Background: the right side cover of a benchtop instrument gives access to its 230 V electrics. Fitters must be able to take it off while the exhaust hose stays connected. In mm, x runs forward from the rear and z up from the bench.

- Cover x 0 to 379 from z 56 up, and the end of the console above z 541. The console's face slopes from x 472 at the bottom to x 422 at z 827, then rises upright to z 897. Its side edges are rounded by 4. The cover itself goes up to z 901, 2 above the top panel.
- Attach to slotted posts at x 22 and 357 below z 354, and at x 12 and 322 above z 360. The console has M3 threads 16.5 behind its face, at z 556, 683, 810 and 887.
- Clear an exhaust flange on the frame: x 0 to 132, z 480 to 560, 4 thick. Its hose clamp starts 23 outside the cover.
- Let air through before a baffle of 116 x 100, centred at x 230, z 610. It is screwed to the cover, with M3 threads at x 158 and 302, z 575 and 645, and reaches 16 behind it.
- Take an earth strap at x 70, z 430.
- 30 a year.

A flat sheet does all of this, since frame and console hold it at fourteen points. It is 2 mm 5052-H32, cut by laser and powder coated, with the earth seat masked. Thirty a year would not pay for a press tool.

The exhaust flange sits on the frame, so a tug on the hose never reaches the cover. A notch 132.5 deep and 81 high, open at the rear edge, leaves 0.5 round that flange. To remove the cover, you draw it out about 18, and slide it forward off the exhaust. That is more than the 16 by which its baffle would catch on the front post, and within the 23 before the hose clamp.

Sixteen slots of 50 x 4 give about 32 cm² for air. They span 110 x 74, so the baffle behind them overlaps on every side and stops a wire pushed straight through. Four holes hold that baffle.

The front edge follows the console 4 behind its face, where the console's rounded edge becomes flat. A stud hole of 4 takes the earth strap.

The part in CadQuery (millimetres):

```python
"""Right panel. The service side of the electrics. It is notched round the exhaust's flange, and comes off with the hose left on.

It is drawn flat: x runs forward from the rear, y up from the bench (the brief's z), and z inward from the cover's outer face.
"""

from math import cos, radians, sin, tan
import cadquery as cq

DEPTH = 381
HEIGHT = 901
SKIRT_Z = 56
T = 2  # the sheet's thickness, and the inside radius of the console's bends
BEND = 2 * T
PANEL_R = 3
COVER_R = 4
SEAM = 0.5
VENTS = (230, 610)
VENT_SLOT = (50, 4, 1.5)
BIG, SMALL = 40, 20
POST_X = (T + BIG / 2, DEPTH - 2 * T - BIG / 2)
UPPER_X = (T + SMALL / 2, 322)
CLEAR = {3: 3.4, 4: 4.5, 5: 5.5, 6: 6.6}
STUD_HOLE = 4
DUCT_X = 92
DUCT_Z = 520
DUCT_FLANGE_W = DUCT_X + 40
DUCT_FLANGE_H = 80
KNEE_X, KNEE_Z, CHIN_Z, TILT = 422, 827, 541, 10
CONSOLE_INSET = 16.5
HEAD_SCREW_Z = 887
SLOPE_SCREWS = (14, 143, 272)


def grid(xs, zs):
    """Every combination of the coordinates."""
    return [(x, z) for x in xs for z in zs]


def on_slope(down, behind):
    """x and height of a point so far down the console's slope and so far behind its face."""
    c, s = cos(radians(TILT)), sin(radians(TILT))
    return KNEE_X + down * s - behind * c, KNEE_Z - down * c - behind * s


REAR_POST_HOLES = grid(UPPER_X[:1], (471, 602, 869))
FRONT_POST_HOLES = grid(UPPER_X[1:], (471, 602, 869))
CONSOLE_HOLES = [(KNEE_X - CONSOLE_INSET, HEAD_SCREW_Z)] + [on_slope(s, CONSOLE_INSET) for s in SLOPE_SCREWS]
STAND_HOLES_Z = (130, 260)
BAFFLE_HOLES = grid((VENTS[0] - 72, VENTS[0] + 72), (VENTS[1] - 35, VENTS[1] + 35))
RIGHT_EARTH = (70, 430)


def side_outline():
    edge = KNEE_X - BEND
    return [(0, SKIRT_Z), (DEPTH - T, SKIRT_Z), (DEPTH - T, CHIN_Z),
            (edge + (KNEE_Z - CHIN_Z) * tan(radians(TILT)), CHIN_Z), (edge, KNEE_Z), (edge, HEIGHT), (0, HEIGHT)]


# The sheet, with its corners rounded; the knee stays sharp
panel = (
    cq.Workplane("XY")
    .polyline(side_outline())
    .close()
    .extrude(T)
    .edges("|Z")
    .filter(lambda e: e.Center().y < CHIN_Z + 1)
    .fillet(PANEL_R)
)
panel = panel.edges("|Z").edges(">Y").edges("<X").fillet(COVER_R)
panel = panel.edges("|Z").edges(">Y").edges(">X").fillet(T)

# Screw holes and the earth stud's hole
panel = (
    panel.faces(">Z")
    .workplane(origin=(0, 0, 0))
    .pushPoints(REAR_POST_HOLES + FRONT_POST_HOLES + CONSOLE_HOLES + BAFFLE_HOLES)
    .hole(CLEAR[3])
    .pushPoints(grid(POST_X, STAND_HOLES_Z))
    .hole(CLEAR[4])
    .pushPoints([RIGHT_EARTH])
    .hole(STUD_HOLE)
)

# Notch round the exhaust's flange, open to the rear
notch = (
    cq.Workplane("XY", origin=(-SMALL, DUCT_Z - DUCT_FLANGE_H / 2 - SEAM, 0))
    .box(SMALL + DUCT_FLANGE_W + SEAM, DUCT_FLANGE_H + 2 * SEAM, T, centered=False)
    .edges("|Z")
    .fillet(COVER_R + SEAM)
)

# Two columns of vent slots
slot_w, slot_h, slot_r = VENT_SLOT
vents = (
    cq.Workplane("XY", origin=(*VENTS, 0))
    .rarray(60, 10, 2, 8)
    .box(slot_w, slot_h, T, centered=(True, True, False))
    .edges("|Z")
    .fillet(slot_r)
)

result = panel.cut(notch).cut(vents)
```
